This is the right-hand upright of a corner cabinet's front frame; it stands on a 3 mm floor glide and ends 1,940 mm above the floor. Cherry rails 19 mm thick meet its inner edge at heights of 3 to 115, 740 to 806 and 1,831 to 1,940 mm, and 48 mm out from that edge, at the front, a 19 mm side board turns back by 45 degrees and has to line up along the whole height while the glue sets. Four hinge plates lie on the inner edge, centred at 198, 657, 889 and 1,748 mm, each with two 3 x 25 mm screws 26 mm above and below its centre; the plates reach from 1 to 18 mm behind the face, and a load hung on the lower door pulls one plate off with about 190 N, which acts at the hinge's pivot, 6 mm in front of the face. The glide's screw enters 24 mm from the inner edge and 9 mm behind the face. The shop makes 100 a year.

The stile shows beside cherry rails, so it is cherry too, 19 mm thick to lie flush with them. It is 1,937 mm long, which leaves 3 mm for the glide.

The 45 degree turn is shared equally, so the outer edge is bevelled 22.5 degrees. A plain mitre would slide under clamping, so the bevel carries a tongue 4 mm thick and 5 long, starting 7 mm from the front point. Bevel and tongue are moulded along the full length, and the tongue lines up the side board without a special jig.

Each rail gets two 8 mm dowels, in holes 17 mm deep at mid-thickness. Two dowels stop a rail from turning.

The hinge pilots are also at mid-thickness, 9.5 mm from either face, and run 24 mm into the wood. The 190 N act at the pivot, 24 mm in front of the plate's rear edge, and tip the plate on that edge, which is only 8.5 mm behind the screws. The two screws therefore hold 190 x 24 / 8.5 = 536 N, about 270 N each. With some 16 mm of thread in cherry, a 3 mm screw pulls out at roughly 1,300 N, so they hold. Dowel and pilot holes are drilled in one jig, and a last pilot in the lower end takes the glide's screw.

The part in OpenSCAD (millimetres):

```openscad
// Right stile.

$fn = 96;

CASE_H = 1940;
FACE = 392;
OPENING = 344;
MITRE = 22.5;
BOARD = 19;
TONGUE = [7, 11];  // a tongue on the stile's mitre, from its point, locates the return
TONGUE_L = 5;
GLIDE_L = 40;
GLIDE_H = 3;
UPPER = [799, 1838];  // lower and upper edge
LOWER = [108, 747];
OVERLAP = 7;
HINGE_IN = 90;
DOWEL_D = 8;
DOWEL_L = 32;
SMALL = [3, 16];
LONG = [3, 25];
eps = 0.01;

// The corners of the tongue on a mitre that starts at x and leans toward way.
function tongue(x, way) =
    let (s = way * sin(MITRE), c = cos(MITRE))
    [for (p = [[TONGUE[0], 0], [TONGUE[0], TONGUE_L], [TONGUE[1], TONGUE_L], [TONGUE[1], 0]])
        [x + p[0] * s + p[1] * c, p[0] * c - p[1] * s]];

BEVEL = tan(MITRE);
BOTTOM_RAIL = [GLIDE_H, LOWER[0] + OVERLAP];
WAIST_RAIL = [LOWER[1] - OVERLAP, UPPER[0] + OVERLAP];
HEAD_Z = UPPER[1] - OVERLAP;
STILE = concat(
    [[0, 0], [FACE - OPENING, 0]],
    tongue(FACE - OPENING, -1),
    [[FACE - OPENING - BOARD * BEVEL, BOARD], [0, BOARD]]
);

HINGES = [for (door = [UPPER, LOWER]) for (z = [door[0] + HINGE_IN, door[1] - HINGE_IN]) z];
FRAME_LEAF = [for (hinge = HINGES) for (z = [-26, 26]) [BOARD / 2, hinge + z]];
END_DOWELS = [
    for (rail = [BOTTOM_RAIL, WAIST_RAIL, [HEAD_Z, CASE_H]])
        let (quarter = (rail[1] - rail[0]) / 4)
        for (z = [rail[0] + quarter, rail[1] - quarter])
            [BOARD / 2, z]
];
GLIDE_SCREW = [(FACE - OPENING) / 2, GLIDE_L / 4 - 1];

// The diameter and depth of a screw's pilot hole.
function pilot(screw) = [round(0.7 * screw[0] * 10) / 10, screw[1] + 1];

long_pilot = pilot(LONG);
small_pilot = pilot(SMALL);

// Holes along x, from one x to another, at [y, z] points.
module edge_holes(points, d, from, to) {
    for (p = points)
        translate([from, p[0], p[1]])
            rotate([0, 90, 0])
                cylinder(d = d, h = to - from);
}

module dowel_holes() {
    edge_holes(END_DOWELS, DOWEL_D, -eps, DOWEL_L / 2 + 1);
}

module hinge_pilots() {
    edge_holes(FRAME_LEAF, long_pilot[0], -2, long_pilot[1] - 2);
}

module glide_pilot() {
    translate([GLIDE_SCREW[0], GLIDE_SCREW[1], GLIDE_H - 2])
        cylinder(d = small_pilot[0], h = small_pilot[1]);
}

difference() {
    translate([0, 0, GLIDE_H])
        linear_extrude(height = CASE_H - GLIDE_H)
            polygon(STILE);
    dowel_holes();
    hinge_pilots();
    glide_pilot();
}
```
